- Holds the pulley-end bearing and one end of an alternator's stator, and hangs it on the engine.
- Datum: shaft axis and stator mid-plane, z toward the pulley.
- Stator: 125 mm outside, end face at z 14; bare below z 9.5. Its winding reaches radius 59.2 to z 18, then 57.4 to z 28.
- Bearing 17 x 40 x 12 at z 31.5 to 43.5, fixed both ways by a plate 64 across with three M4 screws at radius 26, every 120° from 0°.
- A spacer 24 across turns with the shaft from z 43.5 to 61, through the end wall.
- Four M5 bolts from behind at radius 66.5, at 45, 135, 225 and 315°; tips at z 31.3.
- Bracket face at z 37: M12 bolt at radius 82, 0°; M8 bolt at radius 87, 180°.
- A fan of radius 56.4 starts at z 51 and draws air through.
- Loads: bearing 793 N, M12 bolt 490 N, M8 bolt 270 N.
- 20,000 a year.

Twenty thousand a year pays for a die, so this is an A380 casting with walls of about 4 mm and a 3.5 mm end wall. Eight side windows and six end vents let the air through, and all open along the pull, so the die needs no slides for them.

The stator sits in a bored step 4.5 mm deep. The bearing bore is cut in the same clamping, so the two run true. It is 11.8 mm deep for a 12 mm ring. The ring stands 0.2 mm proud, and the plate clamps it instead of the casting.

The M5 threads run from z 20 to 32, so 11.3 mm of each bolt engages, over twice its diameter.

Both ears are 12.5 mm thick and faced at z 37. Beside the 13 mm hole the pivot eye carries 490 / (11 x 12.5) = 3.6 MPa. The end wall stops at z 47, 4 mm from the fan. The ear arms reach z 49 and leave 2 mm.

The model, in build123d:

```python
"""Front housing."""

from math import copysign, cos, radians, sin, tan
from build123d import *

TAP_DRILL = {4: 3.3, 5: 4.2, 6: 5}
STEP_D, STACK = 125, 28  # diameter of the stator's seat, length of the stator
HOUSING_R, INSIDE_R, RIM, END_WALL = 65, 61, 9.5, 3.5
DRAFT, CORE_DRAFT, EAR_DRAFT, STOCK = 1.5, 3, 1, 0.5
BOLT_R, BOLT_ANGLES, BOSS_W = 66.5, (45, 135, 225, 315), 12.5  # the lower bolts and windows mirror the upper ones
BOLT_CHANNEL_W, BOLT_CHANNEL_END = 7.5, 20
NOTCH_W, NOTCH_IN, SILL_R = 12.5, 56, 1.5
SHAFT_HOLE_D = 28
PIVOT_X, PIVOT_EYE_D, PIVOT_HOLE_D, PIVOT_SPREAD = 82, 24, 13, 34
ADJUST_X, ADJUST_EYE_D, ADJUST_HOLE_D, ADJUST_SPREAD = 87, 22, 8.5, 29
ARM_T, EAR_WEB, EYE_CHAMFER, CAST_EDGE = 6, 4, 0.5, 0.8
PAD_D, PAD_H = 8, 0.4  # ejector pads
FRONT_PADS = [(-73, 12), (-73, -12)]
FRONT_L, FRONT_CORNER, FRONT_BOSS = 47, 12, 32
FRONT_WINDOWS, FRONT_SILL, FRONT_WINDOW_IN = [(10, 8.5), (22.5, 8)], 21, 55.5
FRONT_EYE, FRONT_ARM, FRONT_ARM_END, FRONT_EYE_END, FRONT_GUSSET_R = 37, 39, 49, 49.5, 65.3
FRONT_BEARING, FRONT_SEAT = (17, 40, 12), 31.5  # ISO 15 size 6203
FRONT_MOUTH = FRONT_SEAT + 0.2  # the outer ring stands proud of its boss, so that the retainer clamps it
RETAINER_D = 64
RETAINER_SCREW_R = 26
RETAINER_ANGLES, RETAINER_TAP = (0, 120, 240), 10
FRONT_VENTS = [(a, 31, 47, 20) for a in range(30, 360, 60)]  # angle, from, to, half angle
POST_D = 8
FRONT_SEAT_END = FRONT_SEAT + FRONT_BEARING[2]
LEAD_IN = 0.5
UP = (Align.CENTER, Align.CENTER, Align.MIN)


def polar(radius, angle):
    return radius * cos(radians(angle)), radius * sin(radians(angle))


def lean(height, angle=DRAFT):
    return height * tan(radians(angle))


BOLTS = [polar(BOLT_R, a) for a in BOLT_ANGLES]
RETAINER_SCREWS = [polar(RETAINER_SCREW_R, a) for a in RETAINER_ANGLES]
PARTING = RIM - STOCK


def outline(corners):
    """A face through (x, y) or (x, y, corner radius)."""
    with BuildSketch() as sketch:
        with BuildLine():
            Polyline([c[:2] for c in corners], close=True)
        make_face()
        for x, y, radius in (c for c in corners if len(c) == 3):
            fillet(sketch.vertices().sort_by_distance((x, y, 0))[0], radius)
    return sketch.sketch


def revolved(corners, arc=360):
    """A solid about z through (r, z) or (r, z, corner radius)."""
    with BuildPart() as body:
        with BuildSketch(Plane.XZ):
            add(outline(corners))
        revolve(axis=Axis.Z, revolution_arc=arc)
    return body.part


def drafted(face, start, end, angle=DRAFT):
    """A prism that narrows from z = start to z = end."""
    prism = Solid.extrude(Pos(0, 0, start) * face.face(), (0, 0, end - start))
    return prism.draft(prism.faces().sort_by(Axis.Z)[1:-1], Plane((0, 0, start), z_dir=(0, 0, end - start)), angle)


def rod(d, start, end):
    return revolved([(0, start), (d / 2, start), (d / 2, end), (0, end)])


def tapped_hole(d, mouth, depth):
    """A blind thread from z = mouth, toward +z if depth is positive, with the drilled hole beyond it."""
    way, core = depth / abs(depth), TAP_DRILL[d] / 2
    end = mouth + depth
    return revolved([(0, mouth), (d / 2, mouth), (d / 2, end), (core, end), (core, end + 2 * way), (0, end + 3 * way)])


def shell(length, corner, boss_top, pockets):
    """The solid drum with its four bolt bosses and the pockets of its windows."""
    shoulder = HOUSING_R - lean(boss_top - PARTING)
    with BuildPart() as drum:
        with BuildSketch(mode=Mode.PRIVATE) as plan:
            Circle(HOUSING_R)
            with PolarLocations(BOLT_R - BOSS_W / 2, len(BOLTS), BOLT_ANGLES[0]):
                RectangleRounded(2 * BOSS_W, BOSS_W, 4.5)
            fillet([v for v in plan.vertices() if abs(Vector(v).length - HOUSING_R) < 0.01 and abs(v.Y) > 1], 2.5)
        add(drafted(plan.sketch, PARTING, boss_top))
        add(revolved([(0, boss_top), (shoulder, boss_top), (shoulder - lean(length - boss_top, CORE_DRAFT), length, corner), (0, length)]))
        skin = drum.part.shell()
        add(pockets, mode=Mode.SUBTRACT)
        fillet([e for e in drum.edges(Select.NEW) if skin.distance_to(e @ 0.5) < 0.01], CAST_EDGE)
    return drum.part


def room(length, corner, boss_top, bolt_hole, bearing, seat, seat_end):
    """The inside of a housing as cast: round the winding, the bearing boss and the bolts."""
    floor, bore, boss = length - END_WALL, bearing[1] / 2 - STOCK, bearing[1] / 2 + 4
    mouth, step, pin = seat - STOCK, STACK / 2, (bolt_hole - STOCK) / 2
    with BuildPart() as inside:
        add(revolved([(0, PARTING), (INSIDE_R + lean(step - PARTING, CORE_DRAFT), PARTING), (INSIDE_R - lean(floor - step, CORE_DRAFT), floor, corner - 3),
                      (boss + lean(floor - mouth, CORE_DRAFT), floor, 1.5), (boss, mouth), (bore, mouth), (bore - lean(seat_end - seat), seat_end - STOCK, CAST_EDGE), (0, seat_end - STOCK)]))
        with BuildSketch(mode=Mode.PRIVATE) as channel:
            with Locations((BOLT_R - BOLT_CHANNEL_W / 2, 0)):
                SlotCenterToCenter(BOLT_CHANNEL_W, BOLT_CHANNEL_W)
        with PolarLocations(0, len(BOLTS), BOLT_ANGLES[0]):
            add(drafted(channel.sketch, PARTING, BOLT_CHANNEL_END, CORE_DRAFT))
        with Locations([(*spot, BOLT_CHANNEL_END) for spot in BOLTS]):
            Cone(pin, pin - lean(boss_top - BOLT_CHANNEL_END), boss_top - BOLT_CHANNEL_END, align=UP)
    return inside.part


def under_ear(gusset_r, arm):
    """The free room between the rim and an ear's arms."""
    return revolved([(gusset_r, PARTING), (2 * HOUSING_R, PARTING), (2 * HOUSING_R, arm), (gusset_r + lean(arm - PARTING, 2.5), arm)])


def ear(x, eye_d, spread, gusset_r, arm, arm_end, pocket_floor):
    """Two arms that run from gussets on the drum to an eye at (x, 0)."""
    flank = Vector(x, 0) + Vector(polar(eye_d / 2, 90 - spread))
    root = flank + Vector(polar(48, 180 - spread))
    inner = eye_d / 2 - lean(arm_end - PARTING, EAR_DRAFT) - ARM_T
    apex, back = x + inner / sin(radians(spread)), 36
    with BuildPart() as arms:
        add(drafted(outline([(44, -28), (root.X, -root.Y, 2), (flank.X, -flank.Y), (flank.X, flank.Y), (root.X, root.Y, 2), (44, 28)]), PARTING, arm_end, EAR_DRAFT))
        pocket = [(u, side * lean(apex - u, spread)) for u, side in ((back, -1), (x - 5, -1), (x - 5, 1), (back, 1))]
        add(drafted(outline(pocket), arm_end, pocket_floor, CORE_DRAFT), mode=Mode.SUBTRACT)
        fillet(arms.edges().group_by(Axis.Z)[-1], CAST_EDGE)
        add(under_ear(gusset_r, arm), mode=Mode.SUBTRACT)
    return arms.part


def eye(d, face, arm, end):
    start = face - STOCK
    return revolved([(0, start), (d / 2 - lean(arm - start), start), (d / 2, arm), (d / 2 - lean(end - arm, EAR_DRAFT), end, CAST_EDGE), (0, end)])


def eye_core(d, face, arm, end):
    start, waist = face - STOCK, d / 2 - 1
    return revolved([(0, start), (waist + lean(arm - start, 2), start), (waist, arm), (waist + lean(end - arm, 2), end), (0, end)])


def eye_cut(eye_d, d, face, end):
    """The spot face and the chamfered hole of an eye."""
    spot = eye_d / 2 + STOCK
    return revolved([(0, face - STOCK), (spot, face - STOCK), (spot, face), (d / 2 + EYE_CHAMFER, face), (d / 2, face + EYE_CHAMFER), (d / 2, end), (0, end)])


def window(inner, width, sill, top, corner=2, flare=3):
    """A pocket along the pull that opens the drum's side and shoulder."""
    outer = HOUSING_R + 10
    wide = width / 2 + lean(outer - inner, flare)
    return drafted(outline([(inner, -width / 2, corner), (outer, -wide), (outer, wide), (inner, width / 2, corner)]), top, sill)


def windows(sides, row, inner, sill, top, **shape):
    """The same row of windows, with round sill corners, on each side of the drum."""
    pockets = {angle: window(inner, width, sill, top, **shape) for angle, width in row}
    return [Rot(0, 0, side + way * angle) * pocket.fillet(SILL_R, pocket.faces().sort_by(Axis.Z)[0].edges().sort_by(Axis.X)[:-1])
            for angle, pocket in pockets.items() for side in sides for way in (1, -1)]


def vents(length, row):
    return [Rot(0, 0, angle) * drafted(outline([(r, side * lean(r, half_angle), 3) for r, side in ((inner, -1), (outer, -1), (outer, 1), (inner, 1))]),
                                       length, length - END_WALL - 1, CORE_DRAFT) for angle, inner, outer, half_angle in row]


def shaft_hole(length, d):
    return revolved([(0, length - 7), (d / 2 - lean(7, CORE_DRAFT), length - 7), (d / 2, length), (0, length)])


def post(foot, top, d=POST_D):
    root = d / 2 + lean(abs(top - foot))
    return revolved([(0, foot), (root + CAST_EDGE, foot), (root, foot + copysign(CAST_EDGE, top - foot)), (d / 2, top), (0, top)])


def seat_cuts(bearing, seat, seat_end, faced_d):
    """The stator's step, and the faced mouth and the bore of a bearing seat."""
    step, bore, faced = STEP_D / 2, bearing[1] / 2, faced_d / 2
    return [revolved([(0, RIM), (step + LEAD_IN, RIM), (step, RIM + LEAD_IN), (step, STACK / 2), (0, STACK / 2)]),
            revolved([(0, seat - STOCK), (faced, seat - STOCK), (faced, seat), (bore + LEAD_IN, seat), (bore, seat + LEAD_IN), (bore, seat_end), (0, seat_end)])]


FRONT_BORE = (FRONT_BEARING, FRONT_MOUTH, FRONT_SEAT_END)
FRONT_ROOM = (FRONT_L, FRONT_CORNER, FRONT_BOSS, TAP_DRILL[5], *FRONT_BORE)
FRONT_EYES = [(PIVOT_X, PIVOT_EYE_D, PIVOT_HOLE_D), (-ADJUST_X, ADJUST_EYE_D, ADJUST_HOLE_D)]


def front_casting():
    with BuildPart() as casting:
        add(shell(FRONT_L, FRONT_CORNER, FRONT_BOSS, windows((90, 270), FRONT_WINDOWS, FRONT_WINDOW_IN, FRONT_SILL, FRONT_L)))
        add(ear(PIVOT_X, PIVOT_EYE_D, PIVOT_SPREAD, FRONT_GUSSET_R, FRONT_ARM, FRONT_ARM_END, FRONT_ARM))
        add(ear(ADJUST_X, ADJUST_EYE_D, ADJUST_SPREAD, FRONT_GUSSET_R, FRONT_ARM, FRONT_ARM_END, FRONT_ARM + EAR_WEB), rotation=(0, 0, 180))
        with Locations(FRONT_PADS):
            add(rod(PAD_D, FRONT_ARM - PAD_H, FRONT_ARM))
        for x, eye_d, hole_d in FRONT_EYES:
            with Locations((x, 0)):
                add(eye(eye_d, FRONT_EYE, FRONT_ARM, FRONT_EYE_END))
                add(eye_core(hole_d, FRONT_EYE, FRONT_ARM, FRONT_EYE_END), mode=Mode.SUBTRACT)
        add(room(*FRONT_ROOM), mode=Mode.SUBTRACT)
        with Locations(RETAINER_SCREWS):
            add(post(FRONT_L - END_WALL, FRONT_MOUTH - STOCK))
        with PolarLocations(0, len(BOLTS), BOLT_ANGLES[0]):
            add(window(NOTCH_IN, NOTCH_W, FRONT_BOSS, FRONT_L, corner=5), mode=Mode.SUBTRACT)
        add([*vents(FRONT_L, FRONT_VENTS), shaft_hole(FRONT_L, SHAFT_HOLE_D)], mode=Mode.SUBTRACT)
    return casting.part


with BuildPart() as housing:
    add(front_casting())
    split(bisect_by=Plane.XY.offset(RIM))
    add(seat_cuts(*FRONT_BORE, RETAINER_D), mode=Mode.SUBTRACT)
    for x, eye_d, hole_d in FRONT_EYES:
        with Locations((x, 0)):
            add(eye_cut(eye_d, hole_d, FRONT_EYE, FRONT_EYE_END), mode=Mode.SUBTRACT)
    with Locations(BOLTS):
        add(rod(5, BOLT_CHANNEL_END, FRONT_BOSS), mode=Mode.SUBTRACT)
    with Locations(RETAINER_SCREWS):
        add(tapped_hole(4, FRONT_MOUTH, RETAINER_TAP), mode=Mode.SUBTRACT)

result = housing.part
```
